- A pair of these stands on a comparator's table and holds a shaft between two points in the light beam.
- Shafts: to Ø75 × 200. In steel that is 6.9 kg, or 34 N on each block.
- Heights count from the table's face.
- Table: lengthwise dovetail slot, mouth 14. Both blocks must line up by it and can be set anywhere along it.
- Centre: a plain Ø12 pin, 85 long, over the slot's middle and parallel to it, axis at 43. It slides lengthwise to suit the shaft, then an M5 thumb screw presses it from the side.
- Slot bolt: Ø8, stands up out of the slot to 30. A second M5 thumb screw with a cone point, at 24, lifts it by a groove.
- Both screws are turned from the operator's side.
- Oily parts, daily resetting; 400 a year.

Both points must share one line wherever the blocks stand. A tenon 13.92 mm wide and 2 mm deep therefore runs along the sole and leaves 0.04 mm at each side of the slot's mouth. With the axis at 43 mm, a Ø75 shaft clears the table by 5.5 mm.

The block is milled from C45, 50 × 46 × 55 mm, and blackened. Steel suits its two M5 threads, which are used daily.

The centre lies in a channel that is open at the top and at both ends. The wall opposite the screw leans over the pin at 60°. The screw drives the pin into the corner between floor and wall, so it is located in height and sideways at once. When the screw is eased for sliding, the overhang still keeps the pin down.

The slot bolt's Ø8.2 hole ends at 31 mm, 6 mm below the channel's floor. The top edges have a 1.5 mm bevel.

CAD program (CadQuery, mm):

```python
"""Centre block."""

from math import radians, tan
import cadquery as cq

SLOT_MOUTH = 14
CENTRE_BLOCK = (50, 46, 55)
CENTRE_H = 43
CENTRE_D = 12
BLOCK_BEVEL = 1.5
CENTRE_CHANNEL = (-10, 4)
VEE_ANGLE = 60  # the channel's far wall overhangs the centre, which stays down when its screw is eased
VEE_X = CENTRE_D / 2 / tan(radians(VEE_ANGLE / 2))
CLAMP_HOLES = [(0, z) for z in (24, CENTRE_H)]  # in a centre block: for its slot bolt and its centre

width, length, height = CENTRE_BLOCK
floor = CENTRE_H - CENTRE_D / 2
near, far = CENTRE_CHANNEL
lip = floor + (VEE_X - far) * tan(radians(VEE_ANGLE))

channel = (
    cq.Workplane("XZ")
    .polyline([(near, floor), (VEE_X, floor), (far, lip), (far, height + 1), (near, height + 1)])
    .close()
    .extrude(length / 2 + 1, both=True)
)
tenon = cq.Workplane("XY").box(SLOT_MOUTH - 0.08, length, 2, centered=(True, True, False)).translate((0, 0, -2))

result = (
    cq.Workplane("XY")
    .box(width, length, height, centered=(True, True, False))
    .cut(channel)
    .faces(">Z")
    .edges()
    .chamfer(BLOCK_BEVEL)
    .union(tenon)
    .copyWorkplane(cq.Workplane("XY", origin=(0, 0, -2)))
    .circle(8.2 / 2)
    .cutBlind(33)
    .copyWorkplane(cq.Workplane("YZ"))
    .pushPoints(CLAMP_HOLES)
    .circle(5 / 2)
    .cutBlind(-width)
)
```
